- At a robot's last joint, a steel bearing housing is screwed to a cast aluminium (A356) wrist head. This part lines the two up and holds the bearing's outer ring in place.
- Datum: the joint face between them, forward positive.
- Head: an 82 mm H7 seat from -4 to 0, with an 80 mm bore behind it.
- Housing: an 82 mm seat from 0 to 3.2, then a 76 mm bore up to a shoulder at 19.
- Bearing: 60 × 76 × 8 mm, against that shoulder. A picked shim, 0.5 mm nominal, lies behind its outer ring.
- The outer ring needs 0.03 mm of squeeze once the joint is closed. Eight M3 screws close it.
- A 65 mm gear hub turns inside.
- Load: 12 kg, centred 128 mm ahead of the bearing and 100 mm off its axis.
- 2,000 a year.

One stepped ring can do both jobs, because the alignment seats and the bearing lie one behind the other. It is turned from C45 tube and blackened.

The rear step is 81.97 mm across and 7 long. It sits 4 mm deep in the head and 3 mm in the housing, with 0.03 mm of play, so the screws need not locate anything.

The nose is 75.9 mm across, free in the 76 mm bore, so that it does not centre twice. With the shim's back at 10.5 mm, the nose runs to 10.53. Closing the joint then gives the outer ring its 0.03 mm. The stack varies from one robot to the next, and the shim is picked to suit it.

The 70 mm bore clears the gear hub by 2.5 mm all round. The load's moment is 12 × 9.81 × 0.162 = 19 N m, only about 260 N across the nose's mean diameter of 73 mm. The squeeze loads the nose far more: the eight M3 screws can pull up to about 4 kN each, and 32 kN on its 676 mm² is 47 MPa. C45 yields above 300 MPa, so the 3 mm nose is ample.

The weak spot is the head's ledge behind the ring. The ring's rear edge has a 0.3 mm chamfer, so the two touch only from 80 to 81.37 mm across, on 174 mm². The same 32 kN is 184 MPa there, and A356 yields at about 165 to 185 MPa even when hardened: the ledge can give, and the bearing loses squeeze. That chamfer must shrink to 0.1 mm, with the corner of the head's seat relieved 0.2 mm into its wall to clear the edge. The ledge then bears on 225 mm², at 142 MPa.

The part in FreeCAD (millimetres):

```python
"""J6 centring ring. z = 0 is its rear face, 4 mm behind the joint face, and +z points forward."""

import FreeCAD as App
import Part
from FreeCAD import Vector

LEAD = 0.3
SHIM, NIP = 0.5, 0.03  # shims are picked in steps of 0.02 about this size; this ring squeezes the bearing's outer ring by the nip
CENTRING_RING = (70, 75.9)  # bore and nose of the ring behind the J6 bearing


def revolved(profile):
    """A solid about z from (radius, z) corners."""
    points = [Vector(r, 0, z) for r, z in profile]
    face = Part.Face(Part.makePolygon(points + points[:1]))
    return face.revolve(Vector(0, 0, 0), Vector(0, 0, 1), 360)


bore, nose = (d / 2 for d in CENTRING_RING)
rim = 81.97 / 2
step = 7
top = step + 8 - SHIM + NIP

ring = revolved([
    (bore + LEAD, 0),
    (rim - LEAD, 0),
    (rim, LEAD),
    (rim, step - LEAD),
    (rim - LEAD, step),
    (nose, step),
    (nose, top - LEAD),
    (nose - LEAD, top),
    (bore + LEAD, top),
    (bore, top - LEAD),
    (bore, LEAD),
])

result = ring
Part.show(result)
```
